- Two rods move a robot's foot. This bar crosses a post behind the ankle and takes one rod at each end.
- Datum: the post's middle, on the bar's axis; y runs across the foot, in mm.
- Post: an aluminium eye of 19 bore, from y = −13 to 13. The bar must not turn or shift in it. A pin's passage cuts into the eye from below, so the bar goes in last, from one side.
- Rod ends: ball centres at y = ±52. Each has an M10 stud with 12 of thread, and a shoulder 13 from the ball's centre.
- A rod end's eye swings 35° at most. The foot rolls 30° each way, and the outer rod then leans up to 6° more, inward at its foot.
- Load: 3 kN in each rod, push and pull, about square to the bar.
- Dust and dry turf; 8 a year.

With level studs the outer eye would swing 30 + 6 = 36°, over its limit. So both end faces and their M10 threads slope 2° down outward, which brings it to about 34°. The slope must end up the right way, so the collar has a small flat that goes on top when the bar is pressed in.

The middle is ground to 19.04 mm, a 0.04 mm press in the eye. A 22 mm collar stops it at y = 13. The other end stays under 19 mm, to pass through the eye.

Outside the post the bar tapers to 16 mm at y = ±26. There the lever is 26 mm, and the thread's 17 mm hole reaches just past it: 78 N·m on 16 mm with a 10 mm hole gives about 230 MPa, the weakest place. The load reverses at every step, so the bar is 42CrMo4 rather than aluminium. It is turned from pre-hardened bar.

The model, in OpenSCAD:

```openscad
/*
Heel bar, drawn along z, which is the brief's y; x points up.

Pressed into the post up to its collar, with the flat on top, once the pin has gone through the passage below; it tapers to both ends.
*/

$fn = 96;

GRIP = 0.04;  // interference of the bar in its aluminium post
HEEL_Y = 52;
HEEL_BAR_D = 16;
HEEL_BORE = 19;
POST_HALF = 13;
HEEL_FLAT = 0.5;  // on the bar's collar, to clock it by
HEEL_SEAT = HEEL_BORE + GRIP;  // ground
STUD_REACH = 13;
STUD_D = 10;
STUD_L = 12;
STUD_SLOPE = 2;  // the rods lean inward, so the studs slope down outward to keep their eyes within their swing

half = HEEL_Y - STUD_REACH + 0.5;
d = HEEL_BAR_D;
collar = HEEL_BORE + 3;
end_chamfer = 1;
eps = 0.01;


// A stud's ball, on the heel bar's axis; z runs along the stud into the bar.
module heel_ball(end) {
    translate([0, 0, end * HEEL_Y])
        rotate([0, 90 + end * (90 - STUD_SLOPE), 0])
            children();
}

module turned_bar() {
    rotate_extrude()
        polygon([
            [0, -half],
            [d / 2 - end_chamfer, -half],
            [d / 2, -half + end_chamfer],
            [d / 2, -2 * POST_HALF],
            [(HEEL_BORE - 0.5) / 2, -POST_HALF - 1],
            [HEEL_SEAT / 2, -POST_HALF],
            [HEEL_SEAT / 2, POST_HALF],
            [collar / 2, POST_HALF],
            [collar / 2, POST_HALF + 1],
            [d / 2, 2 * POST_HALF],
            [d / 2, half - end_chamfer],
            [d / 2 - end_chamfer, half],
            [0, half]
        ]);
}

// The sloped seat of a stud and its tapped hole.
module stud_cut() {
    translate([-collar / 2, -collar / 2, 0])
        cube([collar, collar, STUD_REACH]);
    translate([0, 0, STUD_REACH - eps])
        cylinder(d = STUD_D, h = STUD_L + 5 + eps);
}

difference() {
    turned_bar();

    translate([collar / 2 - HEEL_FLAT, -collar / 2, -half])
        cube([collar, collar, 2 * half]);

    for (end = [1, -1])
        heel_ball(end) stud_cut();
}
```
